The connectors of a robot sit on a 4 mm steel plate that closes a window in the base. Something must seal the joint between plate and casting.

1. Plate: 192 × 146 mm, corners rounded to 8.
2. Window in the casting: 166 × 116 mm, corners 10. It must stay fully open for cables and plug housings.
3. Six M5 screws pass through the joint, at (±90, ±48) and (0, ±66) from the plate's centre.
4. The casting's face is milled flat, and slopes 22° from upright.
5. It meets dust, wash water from the floor and traces of grease.
6. The plate is taken off for service and refitted. 300 a year.

Both faces are flat and stiff and neighbouring screws are less than 100 mm apart, so a thin solid sheet will seal. I choose NBR because it stands grease as well as water. At 2 mm thick it is squeezed by about 0.3 mm, or 15%. That is enough to close the joint without the plate rocking on a soft bed.

The outline follows the plate and the opening follows the window, which leaves a frame 13 mm wide at the sides and 15 mm at top and bottom. Holes of 5.5 mm clear the screws and leave at least 3.2 mm of rubber on either side.

It is cut by laser from sheet: 300 a year do not call for a cutting die.

The model, in CadQuery:

```python
"""Gasket."""

import cadquery as cq


def grid(xs, ys):
    return [(x, y) for x in xs for y in ys]


CLEAR = {3: 3.4, 4: 4.5, 5: 5.5, 6: 6.6, 8: 9, 10: 11, 12: 13.5}  # ISO 273
PANEL_SIZE = (192, 146)
PANEL_WINDOW = (166, 116)
GASKET_T = 2
PANEL_SPOTS = grid((-90, 90), (-48, 48)) + grid((0,), (-66, 66))


def oblong(size, radius):
    """A plate of the gasket's thickness with rounded corners."""
    return cq.Workplane("XY").rect(*size).extrude(GASKET_T).edges("|Z").fillet(radius)


result = (
    oblong(PANEL_SIZE, 8)
    .cut(oblong(PANEL_WINDOW, 10))
    .cut(cq.Workplane("XY").pushPoints(PANEL_SPOTS).circle(CLEAR[5] / 2).extrude(GASKET_T))
)
```
